- Lifts the thumb latch of a cable connector and keeps it from rattling.
- Datum: front face of the plastic insert that houses the spring; heights from its axis.
- Latch: its heel rests on the spring 20 mm back, 3.7 mm up. A full press lowers it by 2.35 mm.
- Force on the heel: about 3 N at rest, under 8 N fully pressed.
- Insert: a pocket 3 mm wide, open at the top, its floor 1.2 mm below the axis, from 1.9 to 22.7 mm. From its rear end a slot 1.94 × 0.4 mm runs on at floor level to 26 mm.
- The spring must stay in the insert when that is taken out for soldering.
- At least 1,000 presses, -20 to +60 °C, in dust but not in rain.
- Yearly need: 200,000.

The only anchor is the slot at 22.7 mm, and the heel is just 2.7 mm ahead of it. A straight leaf that short would be far too stiff. So the strip runs forward along the floor, folds back at 6.6 mm and reaches the heel with an arm of 13.4 mm.

It is spring steel, 0.4 × 2.8 mm, blanked and bent, then nickel plated and baked against hydrogen. The estimate is 3 N at rest and 5.5 N fully pressed. The fold then sees 5.5 × 14.8 / 0.0747 = 1,090 MPa, nearer 1,200 on the inside of the bend, which hardened strip stands. The inside radius is 1.6 mm, four thicknesses.

A barbed tang 2.5 mm long is pushed into the slot and holds the spring there. The arm's end has rounded corners.

The program draws the spring free, as it is bent, with the arm at 15° to the foot. Once fitted, the latch holds the arm down at 4°. Bent to 4° it would not press on the heel at all at rest, where 3 N is needed, and with only about 2.5 N fully pressed. The 11° between them give 13.4 × (tan 15° - tan 4°) = 2.65 mm of preload at the heel, at about 1.1 N/mm, so 2.9 N.

The part in CadQuery (millimetres):

```python
"""Latch spring. A folded leaf in its free shape, about the centre of its fold; as fitted, its arm is pressed 11 degrees further shut."""

import math

import cadquery as cq

LEAF_T, LEAF_W, LEAF_R, LEAF_CORNER = 0.4, 2.8, 1.6, 0.5
LEAF_FOOT = 16.1
LEAF_ARM = 14.4
LEAF_ANGLE = 15  # the arm's rise when free; 4 as fitted, which gives the preload
TANG_W, TANG_L = 2, 2.5  # the foot's barbed end is pressed into the insert
BITE = 0.2


def barbed(half, start, end):
    """One edge of a strip from start to end, (across, along), with a barb that enters toward end."""
    return [(half, start), (half, start + (end - start) * 0.25), (half + BITE, start + (end - start) * 0.3), (half + BITE, start + (end - start) * 0.45), (half - BITE, end)]


def strip(edge):
    """The outline of a strip from one of its two like edges."""
    return [*edge, *[(-x, y) for x, y in reversed(edge)]]


def on_arm(radius, along):
    """A point of the arm, (y, z), on the face that leaves the fold at radius."""
    a = math.radians(LEAF_ANGLE)
    return (along * math.cos(a) - radius * math.sin(a), along * math.sin(a) + radius * math.cos(a))


outer = LEAF_R + LEAF_T
spring = (
    cq.Workplane("YZ")
    .moveTo(LEAF_FOOT, -outer)
    .lineTo(0, -outer)
    .threePointArc((-outer, 0), on_arm(outer, 0))
    .lineTo(*on_arm(outer, LEAF_ARM))
    .lineTo(*on_arm(LEAF_R, LEAF_ARM))
    .lineTo(*on_arm(LEAF_R, 0))
    .threePointArc((-LEAF_R, 0), (0, -LEAF_R))
    .lineTo(LEAF_FOOT, -LEAF_R)
    .close()
    .extrude(LEAF_W / 2, both=True)
)

# the corners of the arm's free end
spring = (
    spring.edges()
    .filter(lambda e: e.Length() < 2 * LEAF_T and e.Center().y > outer and e.Center().z > 0)
    .fillet(LEAF_CORNER)
)

tang = (
    cq.Workplane("XY", origin=(0, 0, -outer))
    .polyline(strip(barbed(TANG_W / 2, LEAF_FOOT, LEAF_FOOT + TANG_L)))
    .close()
    .extrude(LEAF_T)
)

result = spring.union(tang)
```
